Close the outer end of a horizontal frame arm, and give the next piece something to be welded to. The arm is square hollow section, 76.2 mm outside with a 6.35 mm wall and 10 mm outside corner radii. On the other side of your part a solid block, 76.2 mm square at its back but for one bevelled lower corner, 42 mm wide and 64 mm high, is welded in line with the arm. A post stands on that block.

The post presses down with 6 kN, 38 mm beyond your part's outer face. The load comes from an air spring and varies as the machine vibrates. The frame is painted and stands indoors. Quantity: 96 a year.

Without a cap the solid block would meet only the thin rim of the tube, with its rounded corners. A cap of the tube's full 76.2 mm would lie flush with both neighbours, which leaves no corner for a fillet weld except along the block's bevelled corner. So this one, of S235, is 68.2 mm square and is welded on 4 mm in from the tube's outside all round. Its corners are rounded to 6 mm, to follow the tube's. It still laps 2.35 mm onto the tube's wall, and closes it.

Between the tube's end and the block's back this leaves a groove 6.35 mm wide and 4 mm deep, with the cap's edge as its floor. Filled with weld, it joins all three, and neither neighbour needs a bevel. Along the block's bevelled corner, one fillet joins the cap to the tube and another joins it to the block. The groove is filled before the post is set on the block, because the post's wall would stand right beside it.

Its thickness matches the tube's wall, 6.35 mm. The tube ends behind the cap, 44.5 mm from the post's middle, where the post's 6 kN makes 270 N m. Between the centres of the top and bottom walls, 70 mm apart, that is 3.8 kN of pull and push. On the flat 56 mm of the top wall it comes to 11 MPa, and in a weld 4 mm deep to 17 MPa. The block's upper edge lies opposite that wall, so the pull goes almost straight through the weld in the groove. The block's lower edge is only 34 mm wide, and lies opposite 24 mm of the bottom wall's flat. If all the push went through there, it would come to 25 MPa, and in the 4 mm weld to 40 MPa, which is still little for S235.

It is laser-cut, with no holes.

The model, in build123d:

```python
"""Arm cap."""

from build123d import *

HIGH = (Align.CENTER, Align.CENTER, Align.MAX)
DRILL_POINT = 0.3  # height of a 118 degree point, in diameters
REAMER_STOP = 0.6  # short of a flat floor
TUBE = 76.2
TUBE_CORNER = 10
ARM_CAP_T = 6.35
ARM_CAP_INSET = 4  # from the tube's outside: depth of the weld groove between tube and block


def drill(*patterns):
    """Cuts hole patterns into the part that is being built."""
    for holes in patterns:
        with Locations(*[Plane(mouth, z_dir=-Vector(holes.way)) for mouth in holes.at]):
            Cylinder(holes.d / 2, holes.depth, align=HIGH, mode=Mode.SUBTRACT)
            if holes.ream:
                Cylinder(holes.ream / 2, holes.depth - REAMER_STOP * holes.flat, align=HIGH, mode=Mode.SUBTRACT)
            if holes.thread:
                Cylinder(holes.thread / 2, holes.tap_depth, align=HIGH, mode=Mode.SUBTRACT)
            if holes.sink:
                Cone(0, holes.sink / 2, holes.sink / 2, align=HIGH, mode=Mode.SUBTRACT)
            if not (holes.through or holes.flat):
                with Locations((0, 0, -holes.depth)):
                    Cone(0, holes.d / 2, DRILL_POINT * holes.d, align=HIGH, mode=Mode.SUBTRACT)


length = TUBE - 2 * ARM_CAP_INSET
width = TUBE - 2 * ARM_CAP_INSET
corner = TUBE_CORNER - ARM_CAP_INSET
thickness = ARM_CAP_T
holes = ()
middle = (0, 0)

with BuildPart() as part:
    with BuildSketch():
        with Locations(middle):
            RectangleRounded(length, width, corner)
    extrude(amount=thickness)
    drill(*holes)

result = part.part
```
